Background: the fixed core of a drone's outrunner motor. It joins stator, bearings and arm; 8,000 a year.

Interfaces, with z upward from the foot's underside on the motor axis:
- Arm below: four M4 screws on a 30 mm circle, entering 6 mm.
- Wound stator: bore 16 H7, 14 mm high, its lower face at z = 12.5, bonded on. Its windings hang down to z = 8.5 outside a radius of 11 mm.
- Two bearings, 6 × 13 × 5 mm, at z = 4 to 9 and 22.5 to 27.5. Outer rings, shields included, are 8.6 mm inside and must not shift.
- The shaft's collar turns just above z = 29. A wave spring, 1.5 mm high as fitted, lies between it and the upper bearing's inner ring and presses with 10 N.

Loads: 47 N of thrust, pulling the lower bearing upward; 1.3 N m of torque; 9,600 rpm. The rotor runs 0.3 mm from the stator, so seats must be concentric. The stator's heat leaves partly through this part.

With 0.3 mm of air gap, the stator's seat and the bearings' seats have to share one axis. That makes this a turned part, in 6061, which also conducts the stator's heat down to the arm.

A 19 mm hub ends in a shoulder at z = 12.5 that sets the stator's height. Above it a tube of 15.98 mm fits the stator's bore. Inside, both bearing seats are 12.99 mm, a light press. Warm aluminium outgrows the steel rings by 0.15 µm per kelvin, so these 10 µm are gone some 65 K above the temperature of assembly. The rings therefore go in with retaining compound. The wall is 1.5 mm at the upper one and 3 mm at the lower.

Between them the bore narrows to 11.6 mm. This step touches only the outer rings. The lower bearing presses up against it, so thrust passes into solid metal and not into the press fit. Reliefs of 13.3 mm beside the step clear the bearings' corners.

The foot is milled to four lugs, 8 mm wide, with M4 threads right through. At 6.5 mm high they take the screws' 6 mm and stay 2 mm under the windings.

The part in OpenSCAD (millimetres):

```openscad
// Motor base.

$fn = 96;

FOOT_PCD = 30; // four M4 on a 30 mm circle
FOOT_D = 8;
FOOT_H = 6.5;
HUB_D = 19;
HUB_FILLET = 3.5;
TUBE_D = 15.98;
TUBE_TOP = 29;
STEP_D = 11.6;
BEARING_D = 13;
BEARING_W = 5;
SPRING_H = 1.5;
BEARING_ZS = [4, TUBE_TOP - SPRING_H - BEARING_W];
BEARING_SEAT_D = BEARING_D - 0.01;
SEAT_RELIEF_D = 13.3;
SEAT_RELIEF_W = 0.8;
STATOR_Z = 12.5;
LEAD_IN = 0.3;
eps = 0.01;

FEET = [for (a = [45:90:315]) FOOT_PCD / 2 * [cos(a), sin(a)]];

module foot_outline() {
    offset(r = -HUB_FILLET) offset(delta = HUB_FILLET) {
        circle(d = HUB_D + 1);
        for (i = [0, 1])
            hull() {
                translate(FEET[i]) circle(d = FOOT_D);
                translate(FEET[i + 2]) circle(d = FOOT_D);
            }
    }
}

seat = BEARING_SEAT_D / 2;
step = STEP_D / 2;
tube = TUBE_D / 2;
relief = SEAT_RELIEF_D / 2;
low = BEARING_ZS[0] + BEARING_W;
high = BEARING_ZS[1];

module body() {
    linear_extrude(FOOT_H) foot_outline();
    rotate_extrude()
        polygon([
            [0, 0], [HUB_D / 2, 0], [HUB_D / 2, STATOR_Z], [tube, STATOR_Z],
            [tube, TUBE_TOP - LEAD_IN], [tube - LEAD_IN, TUBE_TOP], [0, TUBE_TOP]
        ]);
}

module bore() {
    rotate_extrude()
        polygon([
            [0, -eps], [seat + LEAD_IN, -eps], [seat + LEAD_IN, 0], [seat, LEAD_IN],
            // reliefs clear the bearings' corners
            [seat, low - SEAT_RELIEF_W], [relief, low - SEAT_RELIEF_W], [relief, low],
            [step, low], [step, high],
            [relief, high], [relief, high + SEAT_RELIEF_W], [seat, high + SEAT_RELIEF_W],
            [seat, TUBE_TOP - LEAD_IN], [seat + LEAD_IN, TUBE_TOP],
            [seat + LEAD_IN, TUBE_TOP + eps], [0, TUBE_TOP + eps]
        ]);
}

difference() {
    body();
    bore();
    for (p = FEET)
        translate([p[0], p[1], -eps])
            cylinder(r = 2, h = FOOT_H + 2 * eps); // M4
}
```
